Three equal pillars hold apart the two plates of a servo's gear cage; that makes 900 a year. The front plate is fixed to the case. The rear plate hangs on the pillars alone and carries two shaft bearings, so each pillar may see 220 N sideways at the rear plate.

The plates' inner faces are 40.5 mm apart. Each is 6 mm thick and has a 6 mm bore through it at every pillar, with an M4 × 12 countersunk screw entering flush from outside. The bearing seats in the two plates must line up, so the pillars also have to locate the plates. The nearest gear tips pass 6.2 mm from a pillar's axis. Inside the case it is dry, with engine vibration and some oil.

Each end has to set distance and position at once, so I turn a shoulder and a spigot there. The shoulders are 40.5 mm apart and keep the plates parallel. The spigots, 5.98 mm across and 3 mm long, centre them in the plates' bores and stop short of the screw heads.

The body is 10 mm bright bar in 6061-T6, which leaves 1.2 mm to the nearest gear. With both ends held, 220 N × 20.25 mm over a section of 96 mm³ gives 46 MPa, far below yield.

Both ends are tapped M4, 11 mm deep. The screw reaches about 9 mm in, so it clamps the shoulder before it could touch the bottom. The two ends are alike, so a pillar can't be fitted the wrong way round.

The model, in CadQuery:

```python
"""Pillar."""

import cadquery as cq

SLIP = 0.02
PILLAR_L = 40.5
PILLAR_D, PILLAR_SPIGOT_D, PILLAR_SPIGOT_L, PILLAR_TAP = 10, 6, 3, 11
PITCH = {2: 0.4, 2.5: 0.45, 3: 0.5, 4: 0.7, 5: 0.8}


def tapped(body, face, d, deep):
    """A blind thread; its core hole goes two pitches further."""
    body = body.faces(face).workplane().hole(d, deep)
    return body.faces(face).workplane().hole(d - PITCH[d], deep + 2 * PITCH[d])


pillar = (
    cq.Workplane("XY")
    .circle(PILLAR_D / 2)
    .extrude(PILLAR_L)
    .faces(">Z")
    .workplane()
    .circle((PILLAR_SPIGOT_D - SLIP) / 2)
    .extrude(PILLAR_SPIGOT_L)
    .faces("<Z")
    .workplane()
    .circle((PILLAR_SPIGOT_D - SLIP) / 2)
    .extrude(PILLAR_SPIGOT_L)
    .faces("<Z or >Z")
    .edges()
    .chamfer(0.3)
)
for end in (">Z", "<Z"):
    pillar = tapped(pillar, end, 4, PILLAR_TAP)

result = pillar
```
